- A lithium cell's metal lid needs insulating from the live terminals that pass 3.15 mm above it and the busbars that pass 5.15 mm above it.
- Datum: centre of the lid's top face. The can's outline is 173.3 x 71.6 mm with 3 mm corners, and nothing may overhang it.
- The can's insulating film turns 5 mm in over the lid all round, 0.15 mm thick. The patch must cover its edge.
- Pole collars, 20.5 mm wide and 27 mm across the depth with 2.5 mm corners, stand 61.5 mm either side of centre.
- The vent at the centre is a round-ended opening, 21 mm wide and 33 mm across the depth. It must stay free for gas.
- A clear film, 25 x 37 mm, is stuck over the vent afterwards. The air under it must be able to breathe.
- The bay leaves 1.45 mm above the lid.
- A machine places 1,000,000 a year.

One flat piece covers the lid, so there is only one placing. It is die cut from 0.3 mm adhesive polycarbonate. On the hem it reaches 0.45 mm above the lid, well within the 1.45 mm allowed.

The outline is 172.5 x 70.8 mm, 0.4 mm inside the can's all round. A patch laid slightly off centre still does not overhang, and it covers 4.6 mm of the film's hem.

The two pole windows are 21.5 x 28 mm. They leave 0.5 mm round each collar, so the patch drops over both without riding up. The price is a narrow ring of bare lid round each collar.

The vent window matches the lid's opening, 21 x 33 mm, so the patch takes nothing from the gas path. From its side a slot 0.8 mm wide runs out 2.5 mm. The clear film laps the window by only 2 mm, so the last 0.5 mm of the slot stays open and lets the air underneath breathe.

The model, in build123d:

```python
"""Top patch."""

from build123d import *

WIDTH = 174.2
DEPTH = 71.9
POLE_X = 61.5
CORNER_R = 3
WRAP_T = 0.15
PATCH_T, PATCH_INSET, PATCH_PLAY = 0.3, 0.4, 0.5
BREATHER_W, BREATHER_L = 0.8, 2.5
CAN_W, CAN_D = WIDTH - 6 * WRAP_T, DEPTH - 2 * WRAP_T  # three plies of wrap on each narrow face
POLES = [(-POLE_X, 0), (POLE_X, 0)]
VENT_W, VENT_L = 21, 33
COLLAR_W = 20.5
COLLAR_L = 27
COLLAR_R = 2.5


def vent_oval(grow=0):
    with BuildSketch() as oval:
        SlotOverall(VENT_L + 2 * grow, VENT_W + 2 * grow, rotation=90)
    return oval.sketch


with BuildPart() as patch:
    with BuildSketch():
        RectangleRounded(CAN_W - 2 * PATCH_INSET, CAN_D - 2 * PATCH_INSET, CORNER_R - PATCH_INSET)
        add(vent_oval(), mode=Mode.SUBTRACT)
        with Locations((VENT_W / 2, 0)):  # lets the room under the vent film breathe
            Rectangle(2 * BREATHER_L, BREATHER_W, mode=Mode.SUBTRACT)
        with Locations(POLES):
            RectangleRounded(COLLAR_W + 2 * PATCH_PLAY, COLLAR_L + 2 * PATCH_PLAY, COLLAR_R + PATCH_PLAY, mode=Mode.SUBTRACT)
    extrude(amount=PATCH_T)

result = patch.part
```
